A robot arm's shoulder and elbow joints are held apart by one straight link, which this part forms.

- At each end it is bonded over an aluminium sleeve, 82.5 mm in diameter and 32 mm long. The shoulders behind the two sleeves are 208 mm apart, and the part fills that distance.
- A 4 mm dowel stands out of each sleeve to a radius of 43.8 mm, with its centre 5.5 mm from the shoulder. The two dowels must end up in one line, because they set the joint axes parallel.
- A soft cover with a free bore of 87.4 mm grips the outside near each end, and slides along it for service.
- A wire harness about 8 mm thick runs through the middle.
- Worst load: 207 N m of bending. Low mass and little bending matter.
- Indoors, visible, wiped clean.
- 600 a year.

Bending stiffness at low mass calls for a thin tube as large as the covers allow. That gives 88 mm outside, which stretches their bore by 0.6 mm, and a 3 mm wall. Drawn 6063-T6 tube needs only sawing to 208 mm and work at its ends.

A drawn bore isn't accurate enough for a bond, so each end is bored to 82.6 mm. This leaves 0.1 mm on the diameter for adhesive. The seat is 33 mm deep, 1 mm more than the sleeve, so the tube's end meets the shoulder first. At this thinnest section the modulus is about 14,970 mm³, and 207 N m gives 14 MPa.

A notch 4.05 mm wide and 8 mm deep in each end takes the dowel. Both notches are cut in one line on the same side. They are open at the end, so the tube slides straight on. Small chamfers lead the sleeves in. The outside is painted.

The part in build123d (millimetres):

```python
"""Upper arm tube. Two notches in one line take the dowels of its sleeves, and so set the joints at its ends parallel.

Z runs along the tube from the shoulder joint's axis; the elbow's axis is at 368, and the shoulders behind the sleeves are at 80 and 288."""

from build123d import *

UPPER_ARM = 368
LEAD = 0.4  # lead-in chamfer
PLAY = 0.05  # added to a notch's width
PIN = 4
ARM_D, ARM_WALL = 88, 3
ARM_SHOULDER = 80
ARM_SLEEVE = 32
SKIM = 0.6  # bored out of a drawn tube's ends
PIN_SETBACK = 5.5  # from a sleeve's shoulder


def steps(*rows):
    """Outline (r, z) through rows of (diameter, z) or (diameter, z, chamfer)."""
    corners = [Vector(row[0] / 2, row[1]) for row in rows]
    points = []
    for k, (row, corner) in enumerate(zip(rows, corners)):
        neighbours = corners[k - 1], corners[(k + 1) % len(rows)]
        points += [corner + (n - corner).normalized() * row[2] for n in neighbours] if len(row) > 2 else [corner]
    return [(p.X, p.Y) for p in points]


def section(outline):
    """Half section to revolve about Z."""
    with BuildSketch(Plane.XZ) as sketch:
        with BuildLine():
            Polyline(*outline, close=True)
        make_face()
    return sketch.sketch


def branch_plane(x):
    """Square to the X axis at x; its own X runs along the tube."""
    return Plane((x, 0, 0), x_dir=(0, 0, 1), z_dir=(1, 0, 0))


def arm_tube_outline(d, wall, z0, z1, sleeve):
    """Drawn tube with a bored seat for the sleeve at each end."""
    bore, seat, depth = d - 2 * wall, d - 2 * wall + SKIM, sleeve + 1
    return steps((seat, z0, LEAD), (d, z0, 0.5), (d, z1, 0.5), (seat, z1, LEAD), (seat, z1 - depth), (bore, z1 - depth - 1), (bore, z0 + depth + 1), (seat, z0 + depth))


UPPER_TUBE = (ARM_D, ARM_WALL, ARM_SHOULDER, UPPER_ARM - ARM_SHOULDER, ARM_SLEEVE)
NOTCH = (PIN_SETBACK + PIN / 2 + 0.5, PIN + PLAY)  # depth and width
sizes = UPPER_TUBE

(d, wall, *ends, _), (depth, width) = sizes, NOTCH
with BuildPart() as tube:
    revolve(section(arm_tube_outline(*sizes)), Axis.Z)
    with BuildSketch(branch_plane(0)), Locations(*[(z, 0) for z in ends]):
        SlotOverall(2 * depth, width)
    extrude(amount=d, mode=Mode.SUBTRACT)

result = tube.part
```
